- Each of the three thin blades on a robotic mower's disc needs a pivot that the owner can undo.
- Datum: the face on the disc that the pivot seats on.
- Blade: 0.6 mm thick, hole 6.3 mm, 2.6 g. It must swing freely all round and never come off.
- Disc: a brass M4 thread, 7.9 mm deep, starts flush with the face.
- The disc turns at 3,400 rpm with the pivot at 64 mm radius. The blade pulls with 24 N; a stick may give ten times that.
- Tool: a common 2.5 mm hex key.
- It runs in wet grass, as little as 20 mm above the ground.
- 90,000 a year, plus spares.

An ordinary screw would clamp the blade, so this one has a shoulder. It is 6 mm across and 1.1 mm high, which leaves the blade 0.3 mm of play in its hole and 0.5 mm under the head. The shoulder seats on the thread's brass face, so the screw can be tightened fully while the blade stays loose.

At 90,000 a year, two blows in a heading machine and a rolled thread waste almost no wire. Heading cannot form the neck under the shoulder, which is thinner than the thread's blank, so a short turning cut makes it before the thread is rolled. Stainless 304 suits wet grass and heads well.

The head is 8.4 mm across and covers the blade by about 1 mm all round. At 2.4 mm high it holds a hex socket 1.6 mm deep and hangs little toward the ground.

Under the shoulder a neck 3.1 mm thick and 1.1 mm long lets the thread run out. It is the weakest section. A 240 N blow shears it with 240 / 7.5 = 32 MPa. Acting up to 0.8 mm from the face, it also bends it with about 66 MPa. Both are harmless. Nearly 5 mm of thread engages, and a locking patch on it keeps the screw from working loose.

The model, in build123d:

```python
"""Blade screw. z is 0 where its shoulder seats on the disc, and the thread points down; on the mower it hangs the other way up, head down."""

import math
from build123d import *

BLADE = (36, 18, 0.6)
SUB = Mode.SUBTRACT
FRONT_VIEW = Plane((0, 0, 0), x_dir=(1, 0, 0), z_dir=(0, -1, 0))    # sketch x, z; its normal points to -y


def outline(corners, grow=0):
    """A closed wire through corners (x, y, radius), moved outward by grow."""
    points = [Vector(c[0], c[1]) for c in corners]
    hand = math.copysign(1, sum(a.cross(b).Z for a, b in zip(points, points[1:] + points[:1])))
    turns = []
    for k, p in enumerate(points):
        come, go = (p - points[k - 1]).normalized(), (points[(k + 1) % len(points)] - p).normalized()
        out = Vector(come.Y + go.Y, -come.X - go.X) * (hand / (1 + come.dot(go)))
        convex = math.copysign(1, come.cross(go).Z * hand)
        p, r = p + out * grow, corners[k][2] and max(corners[k][2] + convex * grow, 0.3)
        half = math.acos(come.dot(go)) / 2
        turns.append((p - come * r * math.tan(half), p + (go - come).normalized() * r * (1 / math.cos(half) - 1), p + go * r * math.tan(half), r))
    edges = []
    for k, (start, middle, end, r) in enumerate(turns):
        edges.append(Edge.make_line(turns[k - 1][2], start))
        if r:
            edges.append(Edge.make_three_point_arc(start, middle, end))
    return Wire(edges)


def lathe(profile, degrees=360):
    """A solid of revolution about z through corners (r, z) or (r, z, radius)."""
    return Solid.revolve(Face(FRONT_VIEW.location * outline([(*c, 0)[:3] for c in profile])), degrees, Axis.Z)


PAD_Z = BLADE[2] + 0.4
BLADE_SCREW = dict(head=8.4, head_h=2.4, shoulder=6, shoulder_h=PAD_Z + 0.1, length=6, relief=3.1, relief_h=1.1, socket=2.5, socket_h=1.6)

s = BLADE_SCREW
top = s["shoulder_h"] + s["head_h"]
with BuildPart() as screw:
    add(lathe([(0, -s["length"]), (2, -s["length"]), (2, -s["relief_h"]), (s["relief"] / 2, -s["relief_h"]), (s["relief"] / 2, 0), (s["shoulder"] / 2, 0),
               (s["shoulder"] / 2, s["shoulder_h"]), (s["head"] / 2, s["shoulder_h"]), (s["head"] / 2, top - 0.8), (s["head"] / 2 - 0.8, top), (0, top)]))
    with BuildSketch(Plane.XY.offset(top)):
        RegularPolygon(s["socket"] / 2, 6, major_radius=False)
    extrude(amount=-s["socket_h"], mode=SUB)

result = screw.part
```
